At each end of a prosthetic thigh, a 30 mm aluminium tube meets a standard pyramid adapter at an angle of 30°; this part joins them, and 400 are needed a year. From the centre of the pyramid's root, the tube's axis crosses the pyramid's axis 6 mm up, and the tube's end face lies 17 mm beyond the crossing. The pyramid is 11.5 mm high on a dome of 25 mm radius, and leans up to 7° for alignment. Four M8 set screws, 14 mm long and tightened to 15 N·m, must press square on its faces, which are undercut by 8°, at 6.5 mm above the root. A separate ring of 34 mm bore, 13 mm wide, will squeeze the part onto the tube. The joint carries 1,000 N with 140 N·m of bending and 50 N·m of twist, outdoors.

Two axes that cross call for a ball at the crossing. A ball of 21.5 mm radius leaves about 7.5 mm of thread for each set screw round the 28 mm cavity, whichever way the tube leans. Each screw presses with about 15 / (0.2 × 0.008) = 9.4 kN, so the threads are cut in titanium grade 5, which also needs no coating outdoors.

The tube sits 24.5 mm deep in a sleeve with a 2 mm wall. One slit, 1.6 mm wide, lets the sleeve close by up to 0.5 mm in diameter, far more than the 0.04 mm of play. The sleeve's outside is 33.96 mm, for the ring.

Both halves are round about their own axes. The clamp is turned from bar along the tube's axis, then set over by 30° to turn the cavity and its spherical seat. The slit is milled and the screw holes are drilled in a jig. An 18 mm bore between the two takes out metal that carries little.

The model, in CadQuery:

```python
"""Tube clamp. The origin is where the two axes cross, 6 mm above the pyramid's root; z runs along the tube's axis, toward the tube."""

import math
import cadquery as cq

tan = lambda degrees: math.tan(math.radians(degrees))
SLIP = 0.04
LEAD_IN = 0.3
PYRAMID_TOP, PYRAMID_H, PYRAMID_POST, PYRAMID_UNDERCUT = 16, 11.5, 20, 8
DOME_R = 25
CAVITY_D, CAVITY_H, SEAT_D = 28, 13, 33  # room for 7 degrees of alignment each way
SET_SCREW_D, SET_SCREW_L, SET_SCREW_Z = 8, 14, 6.5  # tightened to 15 N m
THIGH_TUBE_D = 30
THIGH_LEAN = 30
CLAMP_BALL_R, CLAMP_BALL_Z, CLAMP_SEAT, CLAMP_END, CLAMP_D, CLAMP_SLIT = 21.5, 6, 17, 41.5, 34, 1.6


def dome_z(d):
    """Height of the dome's surface at a diameter."""
    return math.sqrt(DOME_R**2 - (d / 2) ** 2) - math.sqrt(DOME_R**2 - (PYRAMID_POST / 2) ** 2)


RECEIVER_FACE = dome_z(SEAT_D)


def set_screw_holes():
    """The holes of the four set screws of a receiver, each square on a face of the pyramid."""
    face_x = PYRAMID_TOP / 2 - (PYRAMID_H - SET_SCREW_Z) * tan(PYRAMID_UNDERCUT)
    hole = (
        cq.Workplane("XY")
        .circle(SET_SCREW_D / 2)
        .extrude(SET_SCREW_L + 4.5)
        .rotate((0, 0, 0), (0, 1, 0), 90 + PYRAMID_UNDERCUT)
        .translate((face_x, 0, SET_SCREW_Z))
    )
    return [hole.rotate((0, 0, 0), (0, 0, 1), 90 * k) for k in range(4)]


CLAMP_SLIT_Z = CLAMP_SEAT + 4


def tube_clamp_profile():
    """A ball with the tube's socket on it; z is the tube's axis."""
    back, r, bore = -18.5, CLAMP_D / 2 - SLIP / 2, (THIGH_TUBE_D + SLIP) / 2
    on_ball = lambda z: math.sqrt(CLAMP_BALL_R**2 - z * z)
    return (
        cq.Workplane("XZ")
        .moveTo(0, back)
        .lineTo(on_ball(back), back)
        .threePointArc((CLAMP_BALL_R, 0), (r, on_ball(r)))
        .lineTo(r, CLAMP_END - LEAD_IN)
        .lineTo(r - LEAD_IN, CLAMP_END)
        .lineTo(bore + LEAD_IN, CLAMP_END)
        .lineTo(bore, CLAMP_END - LEAD_IN)
        .lineTo(bore, CLAMP_SEAT)
        .lineTo(9, CLAMP_SEAT)
        .lineTo(9, 4)
        .lineTo(0, 4)
        .close()
    )


def receiver_hollow():
    seat_middle = (SEAT_D + CAVITY_D) / 2
    return (
        cq.Workplane("XZ")
        .moveTo(0, -20)
        .lineTo(30, -20)
        .lineTo(30, RECEIVER_FACE)
        .lineTo(SEAT_D / 2, RECEIVER_FACE)
        .threePointArc((seat_middle / 2, dome_z(seat_middle)), (CAVITY_D / 2, dome_z(CAVITY_D)))
        .lineTo(CAVITY_D / 2, CAVITY_H)
        .lineTo(0, CAVITY_H)
        .close()
        .revolve(360, (0, 0), (0, 1))
    )


def in_clamp(receiver_part):
    """Moves a part from the receiver's frame to the clamp's."""
    return receiver_part.translate((0, 0, -CLAMP_BALL_Z)).rotate((0, 0, 0), (0, 1, 0), -THIGH_LEAN)


clamp = tube_clamp_profile().revolve(360, (0, 0), (0, 1))
clamp = clamp.cut(in_clamp(receiver_hollow()))
for hole in set_screw_holes():
    clamp = clamp.cut(in_clamp(hole))

slit_top = CLAMP_END + 5
slit = (
    cq.Workplane("YZ")
    .center(0, (CLAMP_SLIT_Z + slit_top) / 2)
    .slot2D(slit_top - CLAMP_SLIT_Z + CLAMP_SLIT, CLAMP_SLIT, 90)
    .extrude(-CLAMP_D)
)

result = clamp.cut(slit)
```
